- Carries a camera turret or inertial unit on a table that also rolls upside down, at up to 400° a second, and pitches 60° to each side.
- Datum: the front face of a vertical plate, 212 mm wide and 25 mm thick, and the shelf's top face, 350 mm below the roll axis.
- Unit: 40 kg, centre of mass 215 mm ahead of the plate and 265 mm above the shelf, on a 7 kg adapter plate of 426 × 362 mm.
- Adapter plate: four M8 threads on 394 × 240 mm, and a hole and a slot for 8 mm dowels 300 mm apart, all centred 220 mm ahead of the datum.
- Below: two ribs, 15 mm thick and 335 long, 98.5 mm to each side of the middle. They are 48 mm deep at the vertical plate and screwed to it.
- While rolling, nothing near the vertical plate may pass a radius of 448 mm.
- Every kilogram here needs a counterweight.
- Laboratory air. 12 a year.

Unit, adapter plate and shelf together pull on the rear joint with about 115 N m while the table is level and at rest. Pitched 44° nose down and rolling at full speed, they pull with about 246 N m, 159 from weight and 87 from the spin, and with 0.4 kN straight out. If only the screws in a 20 mm edge held that, with a lever of 10 mm, they would share about 25 kN. So the shelf is also screwed down to both ribs, with four sunk M6 screws. The ribs' feet bear on the plate 48 mm lower, which makes the lever 58 mm, and the three M8 screws in the rear edge share about 4.6 kN.

It is 430 × 385 × 20 mm, just larger than the adapter plate, with its corners cut by 22 mm. In 6061 it weighs 8.8 kg; steel would be 26 kg and want a heavier counterweight. Twenty millimetres leave room for three M8 threads and two 8 mm dowels in the rear edge.

On top stand two dowels, 300 mm apart, which place the unit again after each change. Its four screws come from below through plain holes, as the threads are in the adapter plate. The piece is milled from plate on both sides, and the edge holes are made in a jig.

The part in CadQuery (millimetres):

```python
"""Shelf."""

import cadquery as cq

PITCH = {3: 0.5, 4: 0.7, 5: 0.8, 6: 1, 8: 1.25, 10: 1.5, 12: 1.75, 16: 2}
CLEARANCE = {3: 3.4, 4: 4.5, 5: 5.5, 6: 6.6, 8: 9, 10: 11, 12: 13.5, 16: 18}
COUNTERBORE = {3: 6, 4: 8, 5: 10, 6: 11, 8: 14, 10: 18, 12: 22}
DOWEL_GRIP = 0.02  # off the hole that holds a dowel
DOWEL_D, DOWEL_DEEP = 8, 12  # the dowels, and how far each stands in either piece


def corners(x, y):
    return [(x, y), (-x, y), (-x, -y), (x, -y)]


UPRIGHT_W = 212
SHELF_W = 430
SHELF_L = 385
SHELF_T = 20
SHELF_BEVEL = 22
SHELF_X, TRAY_Y = (-70, 0, 70), -220
TRAY_AT = [(x, TRAY_Y + y) for x, y in corners(197, 120)]
SHELF_PIN_X, TRAY_PIN_AT = (-35, 35), [(s * 150, TRAY_Y) for s in (1, -1)]  # dowels from upright to shelf, and from shelf to payload
GUSSET_T = 15
GUSSET_X = (UPRIGHT_W - GUSSET_T) / 2
GUSSET_ALONG = (50, 170)

top = cq.Workplane("XY")
back = cq.Workplane(cq.Plane(origin=(0, 0, -SHELF_T / 2), xDir=(1, 0, 0), normal=(0, 1, 0)))

plate = (
    cq.Workplane("XY", origin=(0, -SHELF_L / 2, -SHELF_T / 2))
    .box(SHELF_W, SHELF_L, SHELF_T)
    .edges("|Z")
    .chamfer(SHELF_BEVEL)
)

# a blind thread has three pitches of tap drill under it
plate = (
    plate.copyWorkplane(back)
    .pushPoints([(x, 0) for x in SHELF_X])
    .hole(8, 18)
    .copyWorkplane(back)
    .pushPoints([(x, 0) for x in SHELF_X])
    .hole(8 - PITCH[8], 18 + 3 * PITCH[8])
    .copyWorkplane(back)
    .pushPoints([(x, 0) for x in SHELF_PIN_X])
    .hole(DOWEL_D - DOWEL_GRIP, DOWEL_DEEP)
)

result = (
    plate.copyWorkplane(top)
    .pushPoints([(s * GUSSET_X, -y) for s in (1, -1) for y in GUSSET_ALONG])
    .cboreHole(CLEARANCE[6], COUNTERBORE[6], 7)
    .copyWorkplane(top)
    .pushPoints(TRAY_AT)
    .hole(CLEARANCE[8])
    .copyWorkplane(top)
    .pushPoints(TRAY_PIN_AT)
    .hole(DOWEL_D - DOWEL_GRIP, DOWEL_DEEP)
)
```
